- Carries a model-boat propeller on the shaft of a small electric motor, under water.
- All distances run aft from the base of the motor's canister, along the shaft axis.
- Motor shaft: plain, 2.3 mm across, ends at 8.8 mm. It may be roughened but not cut. The canister stands still; keep at least 0.5 mm off it.
- Fixed housing round the axis: a groove 4.9 mm wide, ending at 14.5 mm. Nothing wider may turn inside it.
- Tee nut, 4-40 UNC: flange 9.4 mm across and 0.6 mm thick. It must sit behind the housing with over 0.9 mm to spare.
- Propeller hub behind the flange: 9.7 mm long, bore 3.2 mm. Then a 4-40 lock nut, 3.6 mm high.
- Torque 0.045 N m and thrust 4.2 N, both ways; about 3,000 rpm in water.
- Chlorinated pool water; 600 needed a year.

The groove sets the diameter. A 3.5 mm body leaves 0.7 mm a side, and 0.575 mm of wall round a 2.35 mm socket. That wall is too thin for a set screw, so the shaft is glued in. The socket is 6.3 mm deep with a flat floor that sets the position, and its mouth stays 2.5 mm off the canister. The glue sees about 0.9 MPa at full torque.

The body is 13.2 mm long, which puts the tee nut 1.2 mm behind the housing. Flange, hub and lock nut stack to 13.9 mm on a 15 mm stud, so 1.1 mm shows. An undercut of 2.05 mm lets the nut run down to the shoulder. If it carried all the torque, its shear stress would be 16 × 45/(π × 2.05³) = 27 MPa, low for drawn brass.

C360 turns cleanly, and nickel plating protects it from pool water. The socket is cut first. The slender thread is then cut with a centre in the tip's 60° hole.

The part in FreeCAD (millimetres):

```python
"""Coupler."""

import FreeCAD as App
import Part
from FreeCAD import Vector
from math import radians, tan

THREAD_D = 2.845
COUPLER_D, COUPLER_BODY, COUPLER_L = 3.5, 13.2, 28.2
NECK_D, NECK_L = 3.1, 3.2
UNDERCUT_D, UNDERCUT_L = 2.05, 1.3
SOCKET_D, SOCKET_L = 2.35, 6.3  # takes the 2.3 motor shaft and a glue line; the shaft is pushed home on its flat floor
SOCKET_LEAD, CENTRE_D, CENTRE_ANGLE = 0.3, 1, 60  # lead-in of the socket, and the centre hole in the tip
COUPLER_CHAMFER, SMALL_CHAMFER = 0.4, 0.2


def turned(points):
    wire = Part.makePolygon([Vector(x, 0, z) for x, z in points + points[:1]])
    return Part.Face(wire).revolve(Vector(0, 0, 0), Vector(0, 0, 1), 360)


def coupler_profile():
    """Radius and height from the socket's mouth to the thread's tip, which lies at -z."""
    shoulder, tip, body_r, r = -COUPLER_BODY, -COUPLER_L, COUPLER_D / 2, THREAD_D / 2
    return [(body_r - SMALL_CHAMFER, 0), (body_r, -SMALL_CHAMFER), (body_r, shoulder + NECK_L), (NECK_D / 2, shoulder), (UNDERCUT_D / 2, shoulder),
            (UNDERCUT_D / 2, shoulder - UNDERCUT_L), (r, shoulder - UNDERCUT_L), (r, tip + COUPLER_CHAMFER), (r - COUPLER_CHAMFER, tip)]


r, cone = SOCKET_D / 2, tan(radians(CENTRE_ANGLE / 2))
coupler = turned([(0, 0), *coupler_profile(), (0, -COUPLER_L)])
socket = turned([(0, 0), (r + SOCKET_LEAD * cone, 0), (r, -SOCKET_LEAD), (r, -SOCKET_L), (0, -SOCKET_L)])
centre = Part.makeCone(CENTRE_D / 2, 0, CENTRE_D / 2 / cone, Vector(0, 0, -COUPLER_L))

result = coupler.cut(socket).cut(centre)
Part.show(result)
```
